A saw's width stop is a steel bar that rises and sinks on two parallel links, and this is the one without the thumb lever. Its lower pivot, the datum, is a 6 mm shoulder screw with a 10 mm long shoulder in the end of an arm. The upper pivot is the same kind of screw in the bar; at rest it lies 19.84 mm to the right and 13.5 mm up. The bar is 15 mm high, centred on its pivot, and stays level behind the link. The link swings 40 degrees upward and must end the lift there by way of a 4 mm steel pin that meets the bar's underside. The thumb can load that pin with about 70 N, and a sheet pushes the raised bar toward the link with up to 60 N. Needed: 200 a year, for indoor use with some cutting fluid about.

The 60 N push acts along the pivots and tries to cock the link on its screw: 60 x 24 = 1,440 N mm. A thin plate would wobble, so I fill the 10 mm shoulder with a 9.9 mm thick link, which leaves 0.1 mm to turn freely.

It is milled from S235 and nickel-plated. Both 6 mm eyes are reamed in one set-up, 24 mm apart, because the bar only moves freely if this distance matches the other link's.

The pin's press hole lies 18 mm from the upper eye, at 25.45 mm right and 3.61 mm down from the datum. After 40 degrees the pin's centre is 9.5 mm below the upper pivot, which is half the bar's height plus the pin's radius, so it touches there.

The outline is a triangle round the three holes with 6.5 mm corner radii. That leaves 3.5 mm of steel round the eyes and 4.5 mm round the pin.

CAD program (CadQuery, mm):

```python
"""Idler link."""

from math import asin, cos, degrees, radians, sin
import cadquery as cq

LEAD_IN = 0.4
PRESS = 0.02
ARM = 12
STOP_H = 15
LINK_L = 24
LINK_R = 6.5
LINK_T = 9.9
LINK_RISE = (ARM + STOP_H) / 2  # at rest the stop bar lies on the arms
LINK_ANGLE = degrees(asin(LINK_RISE / LINK_L))
LINK_RUN = LINK_L * cos(radians(LINK_ANGLE))
LINK_SWING = 40  # the bar then stands 3.6 over the table, with the links 16 degrees short of upright, so its weight drops it
PIVOT_D = 6
LINK_PIN_D, LINK_PIN_R = 4, 18  # meets the stop bar's underside at the end of the swing
LINK_PIN_ANGLE = -asin((STOP_H + LINK_PIN_D) / 2 / LINK_PIN_R) - radians(LINK_SWING)
LINK_PIN = (LINK_RUN + LINK_PIN_R * cos(LINK_PIN_ANGLE), LINK_RISE + LINK_PIN_R * sin(LINK_PIN_ANGLE))


def reamed(part, points, d):
    """An H7 hole with a lead-in."""
    return (
        part.faces(">Z").workplane(origin=(0, 0, 0))
        .pushPoints(points)
        .cskHole(d, d + 2 * LEAD_IN, 90)
    )


link = (
    cq.Workplane("XY")
    .polyline([(0, 0), LINK_PIN, (LINK_RUN, LINK_RISE)])
    .close()
    .offset2D(LINK_R)
    .extrude(LINK_T)
)
link = reamed(link, [(0, 0), (LINK_RUN, LINK_RISE)], PIVOT_D)
link = reamed(link, [LINK_PIN], LINK_PIN_D - PRESS)

result = link
```
